- A swing-up cover for the nose of a bedside care machine. It hides a filter and a drain tap, and leaves the control panel in its middle free.
- Datum: the wall behind it, which leans back 11°. x from the centreline, y up the slope from the floor, z forward; mm.
- Body: tunnel section 326 wide, which the cover continues across a 0.6 seam.
- Panel: fixed oval, 213 × 403, centred at y 341, face at z 66.
- Hinge: two 4 × 30 steel pins at x ±30, y 601, z 5. Each turns in two fixed forks, 3.8 wide, 4.2 either side of the pin's middle.
- Opens 45° by hand. Two stays, screwed on at x ±99.5 and ±116.5, y 521.5, z 36, take the stop. The rim must not touch the body's crown.
- Fixed magnets, 10 × 3, end at z 33 at (±127, 235). Each stands in a fixed ring, 14 across, that ends at z 33.4; the shut cover rests on these two rings.
- Wiped with disinfectant. 3,000 are needed yearly.

The panel stays put, so the cover is a ring round it. Its oval opening clears the panel by about 2 mm and flares at the front edge. A lip behind the edge stiffens the opening. I mould it in ABS with a 3 mm wall, which gives the rounded nose and all its seats in one shot.

Each hinge pin snaps into three jaws that stand between and beside the fixed forks. Their throat is 3.4 mm for a 4 mm pin, and a 1.4 mm slit lets them spring. The cover therefore goes on without screws at the hinge, and a rib at each end keeps the pin from wandering.

The rim at the hinge is cut back for 50° of swing. At 45° it is still clear of the crown, so the stays take the stop load and not the edge of the shell. Bosses reach back to z 36 for the stays, and two pockets hold magnets 0.4 mm from their mates.

The cut at the hinge has a price. With the cover shut, the seam over the middle 140 mm of the crown is up to 8.6 mm wide instead of 0.6. This slot closes to under 1 mm as the cover opens, and left bare it can pinch a fingertip. I therefore ask the body's designer for a soft TPE strip over it, 1 × 25 × 150: bonded along 10 mm of its width to the body's crown, and lying loose on the cover so that it lifts with the swing. It laps the shut cover by 6 mm. At 45° the rim stands 3 mm below the crown's edge, which leaves the strip room. Near its ends the bond climbs about 1.5 mm onto the foot of the display's hump, and the TPE is soft enough to follow. The body still lacks this strip, and the cover mustn't go into use without it.

The model, in build123d:

```python
"""Front cover. Ring-shaped cover that swings up round the oval panel."""

import math
from build123d import *

UP = (0, 0, 1)
DOWN = (0, 0, -1)
RIGHT = (1, 0, 0)
SIDES = (1, -1)
CUT = Mode.SUBTRACT
WALL = 3
SEAM = 0.6
DRAFT, DEEP_DRAFT = 1, 0.6
BOSS_D = 8.6
PILOT_D = 3.1
PIN_D = 4
SNAP_GAP = 3.4
FLOOR, BAND, SHOULDER, CROWN = 60, 124, 486, 602
HALF_WIDTH = 163
SECTION = [(0, CROWN), (84, CROWN), (148, 576), (158, SHOULDER), (163, 441), (HALF_WIDTH, 300), (HALF_WIDTH, BAND),
           (162, 85), (145, FLOOR), (110, FLOOR), (80, FLOOR), (40, FLOOR), (0, FLOOR)]
LEAN = 11
COVER_DEPTH, COVER_ROUND = 65, 62
OVAL = [(0, 544), (54, 544), (96, 515), (103, 448), (108, 391), (110, 320), (107, 247), (104, 177), (67, 138), (0, 138)]
COVER_PIN_X, COVER_PIN_Y, COVER_PIN_Z, COVER_SWING = 30, 601, 5, 45
COVER_PIN_L, JAW_PITCH = 30, 8.8
PAD_TOP, PAD_YS, MAGNET_X, MAGNET_D, MAGNET_T, MAGNET_RING = 30, (235, 345), 127, 10, 3, 3.4
STAY_X = 108
STAY_SEAT = 36
STAY_FOOT = 521.5
STAY_SCREW_X = 8.5
STAY_SCREWS = [(s * STAY_X + t * STAY_SCREW_X, STAY_FOOT) for s in SIDES for t in SIDES]


def at(x=0, y=0, z=0, way=UP):
    """A work plane that faces the given way; its x is the product's x, or y on a side face."""
    return Plane((x, y, z), x_dir=(0, 1, 0) if way[0] else (1, 0, 0), z_dir=way)


def outline(points, plane=Plane.XY):
    """A polygon of (x, y) or (x, y, corner radius)."""
    area = sum(a[0] * b[1] - a[1] * b[0] for a, b in zip(points, points[1:] + points[:1]))
    face = Face(Wire.make_polygon([p[:2] for p in (points if area > 0 else points[::-1])]))
    for x, y, r in (p for p in points if len(p) == 3):
        face = face.fillet_2d(r, [face.vertices().sort_by_distance((x, y, 0))[0]])
    return plane * face


def half_section(points):
    """The (radius, z) outline of a round piece."""
    return outline(points, Plane.XZ)


def turned(points, plane=Plane.XY):
    return plane * Solid.revolve(half_section(points), 360, Axis.Z)


def rod(d, h, plane=Plane.XY):
    return Solid.make_cylinder(d / 2, h, plane)


def post(d, h, plane=Plane.XY, draft=DEEP_DRAFT):
    """A round boss or core pin that narrows from its plane."""
    return Solid.make_cone(d / 2, d / 2 - slope(h, draft), h, plane)


def slope(h, draft=DEEP_DRAFT):
    return h * math.tan(math.radians(draft))


def block(x0, x1, y0, y1, z0, z1):
    return Solid.make_box(abs(x1 - x0), abs(y1 - y0), abs(z1 - z0), Plane((min(x0, x1), min(y0, y1), min(z0, z1))))


def wedge(plane, near, far, length):
    """A rib from the rectangle near (x0, x1, y0, y1) on its plane to the rectangle far."""
    x0, x1, y0, y1 = near
    frame = Plane(plane.from_local_coords((x0, y1, 0)), x_dir=plane.x_dir, z_dir=-plane.y_dir)
    return Solid.make_wedge(x1 - x0, length, y1 - y0, far[0] - x0, y1 - far[3], far[1] - x0, y1 - far[2], frame)


def rib(w, h, length, plane, draft=DEEP_DRAFT):
    """A rib that is w by h at its free edge and thickens toward its root."""
    g = slope(length, draft)
    return wedge(plane, (-w / 2, w / 2, -h / 2, h / 2), (-w / 2 - g, w / 2 + g, -h / 2 - g, h / 2 + g), length)


def shifted(points, by):
    """An open polygon moved sideways, to the right of its run."""
    normals = [Vector(b[1] - a[1], a[0] - b[0]).normalized() for a, b in zip(points, points[1:])]
    mitres = [(m + n) / (1 + m.dot(n)) for m, n in zip(normals[:1] + normals, normals + normals[-1:])]
    return [(p[0] + by * m.X, p[1] + by * m.Y) for p, m in zip(points, mitres)]


def ring(half, degree=3):
    """The spans of a closed outline from the poles of its right half."""
    poles = half + [(-x, y, z) for x, y, z in half[-2::-1]]
    return [poles[k:k + degree + 1] for k in range(0, len(poles) - 1, degree)]


def sculpt(*bands):
    """A solid lofted through bands of rings: two rings give a straight band, more are the poles of a curved one."""
    faces = [Face.make_bezier_surface([list(span) for span in spans]) for band in bands for spans in zip(*band)]
    faces += [Face(Wire([Edge.make_bezier(*span) for span in end])) for end in (bands[0][0], bands[-1][-1])]
    return Solid(Shell(faces))


def ruled(rings):
    return sculpt(*zip(rings, rings[1:]))


def stepped(poles, steps):
    """A solid along z through one outline at each (inset, z)."""
    return ruled([ring([(x, y, z) for x, y in shifted(poles, inset)]) for inset, z in steps])


def shrunk(inset, by, top=0):
    """The body's section drawn in all round, and further at its top."""
    low, high = FLOOR + inset, CROWN - inset
    return [(x * (1 - by / (HALF_WIDTH - inset)), low + by + (z - low) * (1 - (2 * by + top) / (high - low))) for x, z in shifted(SECTION, inset)]


def front_section(z, inset=0, by=0):
    lean = math.radians(LEAN)
    return ring([(x, y / math.cos(lean), z) for x, y in shrunk(inset, by, z * math.sin(lean))])


def nose(inset=0):
    start, depth, edge = SEAM - inset / 2, COVER_DEPTH - inset, COVER_ROUND - inset
    return sculpt([front_section(z, inset, by) for z, by in ((start, 0), (0.42 * depth, 1.2), (depth, 0.44 * edge), (depth, edge))])


def hinge_relief():
    """Keeps the front cover's rim clear of the crown, so that the stays take the load of the open cover.
    The slot that this leaves needs a soft strip over it, on the body's crown."""
    return block(-200, 200, COVER_PIN_Y - 60, COVER_PIN_Y + 150, -150, 0).rotate(Axis((0, COVER_PIN_Y, COVER_PIN_Z), RIGHT), COVER_SWING + 5)


seat = PAD_TOP + MAGNET_RING
with BuildPart() as room:
    add(nose(WALL))
    add(stepped(OVAL, [(-2.2, COVER_DEPTH - 11), (-2.4, COVER_DEPTH - 6.5), (-6.5, COVER_DEPTH - 1)]), mode=CUT)
    for dx, width in (*((k * JAW_PITCH, 3.6) for k in (-1, 0, 1)), *((s * (COVER_PIN_L / 2 + 1.3), 1.4) for s in SIDES)):  # three jaws to a pin, and a rib at each of its ends
        add([rib(width, 24, 56, at(s * COVER_PIN_X + dx, COVER_PIN_Y + 6, 1.6)) for s in SIDES], mode=CUT)
    add([post(BOSS_D + 0.4, COVER_DEPTH - STAY_SEAT, at(x, y, COVER_DEPTH, DOWN)) for x, y in STAY_SCREWS], mode=CUT)
    add([post(MAGNET_D + 4.5, COVER_DEPTH - seat, at(s * MAGNET_X, PAD_YS[0], COVER_DEPTH, DOWN)) for s in SIDES], mode=CUT)
    add([rib(70, 1.3, 19, at(s * 148, y, COVER_DEPTH - 20)) for s in SIDES for y in (270, 310, 350, 390)], mode=CUT)
with BuildPart() as cover:
    add(nose())
    add(room.part, mode=CUT)
    add(stepped(OVAL, [(0.15, COVER_DEPTH - 13), (0, COVER_DEPTH - 4), (-4.5, COVER_DEPTH + 1)]), mode=CUT)
    add([hinge_relief(), block(-200, 200, COVER_PIN_Y - 1, 700, -5, 1.6)], mode=CUT)
    for s in SIDES:
        add(rod(PIN_D, 26, at(s * COVER_PIN_X - 13, COVER_PIN_Y, COVER_PIN_Z, RIGHT)), mode=CUT)
        add(rib(26, SNAP_GAP, 5, at(s * COVER_PIN_X, COVER_PIN_Y, COVER_PIN_Z - 1, DOWN), 10), mode=CUT)
        add(rib(26, 1.4, 11, at(s * COVER_PIN_X, COVER_PIN_Y - 0.6, COVER_PIN_Z + 11, DOWN), DRAFT), mode=CUT)  # lets the jaws spring
        add(turned([(0, 0), (5.1, 0), (5.05, MAGNET_T), (4.4, MAGNET_T), (4, 30), (0, 30)], at(s * MAGNET_X, PAD_YS[0], seat)) & nose(WALL), mode=CUT)
    add([post(PILOT_D, 25, at(x, y, STAY_SEAT)) & nose(WALL) for x, y in STAY_SCREWS], mode=CUT)

result = cover.part
```
